- Fixed foot of a swivelling bench vise. The body turns on it and is locked by pinching part of it.
- Heights are from the bench top, diameters about the swivel axis.
- Bench: four M10 bolts, heads up on 20 mm washers, equally spaced on a 156 mm circle. Washer and head add 8.4 mm.
- Body: a flat foot, 129 mm across, rests at 20 mm. Its spigot, 109.7 mm across and 2.5 mm deep, must be centred.
- Clamp ring: 119 mm across, pulls up against a face at 13 mm. A step on it, 109.4 mm across, rises to 16.5 mm. It is fitted from below.
- Parts of the body sweep over the bolts at 25 mm.
- Load: 8 kN of clamping; must hold 100 N m by dry friction.
- Indoor workshop. 5,000 a year.

The two clamping faces are given, at 13 and 20 mm, so the heart of this part is a lip 7 mm thick between them. Its 110 mm bore centres the spigot with 0.3 mm of play. Below it a 122 mm recess lets the clamp ring in. The ring and the foot press on opposite sides of the lip, so it is squeezed rather than bent, and grey iron is enough.

I cast it in sand as an open ring and turn lip and recess from both sides. Outside it is 135 mm across near the bench, which just clears the washers, and curves in to 126 mm at the top.

Four ears, 24 mm across, carry 11 mm holes. They are 10.5 mm high, so the bolt heads end at 18.9 mm, safely under the sweeping body. Large 24 mm radii blend them into the ring. Paint covers the outside; the lip stays bare and dry.

CAD program (FreeCAD, mm):

```python
"""Base."""

import math

import FreeCAD as App
import Part
from FreeCAD import Vector

DRAFT, STOCK = 1.2, 2  # draft in degrees; stock machined off the top and the bottom
BASE_H = 20
BASE_D = 135
BASE_TOP_D = 126
SHOULDER_R = 20
EARS, EAR_CIRCLE, EAR_D, EAR_H, EAR_BLEND, BENCH_HOLE = 4, 156, 24, 10.5, 24, 11  # for ISO 4017 M10 bench bolts, heads up, on ISO 7089 washers
LIP_D, LIP_Z, RECESS_D = 110, 13, 122


def turned(point, angle):
    """A plan point (x, y) turned about the origin by an angle in degrees."""
    x, y = point
    c, s = math.cos(math.radians(angle)), math.sin(math.radians(angle))
    return (x * c - y * s, x * s + y * c)


def base_plan(z):
    """The round foot with its ears, blended together, as drafted at height z."""
    inset = (z + STOCK) * math.tan(math.radians(DRAFT))
    foot_r, ear_r, ear_x = BASE_D / 2 + 0.3 - inset, EAR_D / 2 - inset, EAR_CIRCLE / 2
    blend_r = EAR_BLEND + inset

    # centre of the blend arc, tangent to the foot and to the ear on +x
    to_foot, to_ear = foot_r + blend_r, ear_r + blend_r
    a = math.acos((to_foot**2 + ear_x**2 - to_ear**2) / (2 * to_foot * ear_x))
    ear = Vector(ear_x, 0, 0)
    centre = Vector(to_foot * math.cos(a), to_foot * math.sin(a), 0)
    on_foot = centre * (foot_r / to_foot)
    on_ear = ear + (centre - ear) * (ear_r / to_ear)
    middle = centre + ((on_foot + on_ear) * 0.5 - centre).normalize() * blend_r

    step = 360 / EARS
    outline = [
        (middle.x, -middle.y),
        (on_ear.x, -on_ear.y),
        (ear_x + ear_r, 0),
        (on_ear.x, on_ear.y),
        (middle.x, middle.y),
        (on_foot.x, on_foot.y),
        turned((foot_r, 0), step / 2),
        turned((on_foot.x, -on_foot.y), step),
    ]
    points = [Vector(on_foot.x, -on_foot.y, z)]
    for i in range(EARS):
        for point in outline:
            x, y = turned(point, i * step)
            points.append(Vector(x, y, z))
    return Part.Wire([Part.Arc(*points[j : j + 3]).toShape() for j in range(0, len(points) - 1, 2)])


def base_casting():
    """The base as cast, before its bore is taken out."""
    foot = Part.makeLoft([base_plan(-STOCK), base_plan(EAR_H)], True, True)
    top = max(foot.Faces, key=lambda face: face.CenterOfMass.z)
    foot = foot.makeFillet(1, top.Edges)

    shoulder = Vector(BASE_D / 2, 0, EAR_H - 1)
    rim = Vector(BASE_TOP_D / 2, 0, BASE_H)
    chord = rim - shoulder
    sag = SHOULDER_R - math.sqrt(SHOULDER_R**2 - (chord.Length / 2) ** 2)
    bulge = (shoulder + rim) * 0.5 + Vector(chord.z, 0, -chord.x).normalize() * sag
    sides = Part.makePolygon(
        [
            rim,
            Vector(BASE_TOP_D / 2 - STOCK, 0, BASE_H + STOCK),
            Vector(0, 0, BASE_H + STOCK),
            Vector(0, 0, shoulder.z),
            shoulder,
        ]
    )
    profile = Part.Wire(sides.Edges + [Part.Arc(shoulder, bulge, rim).toShape()])
    body = Part.Face(profile).revolve(Vector(0, 0, 0), Vector(0, 0, 1), 360)
    return foot.fuse(body)


base = base_casting().common(Part.makeCylinder(EAR_CIRCLE, BASE_H))
base = base.cut(Part.makeCylinder(LIP_D / 2, BASE_H))
base = base.cut(Part.makeCylinder(RECESS_D / 2, LIP_Z))
for i in range(EARS):
    x, y = turned((EAR_CIRCLE / 2, 0), i * 360 / EARS)
    base = base.cut(Part.makeCylinder(BENCH_HOLE / 2, BASE_H, Vector(x, y, 0)))

result = base.removeSplitter()
Part.show(result)
```
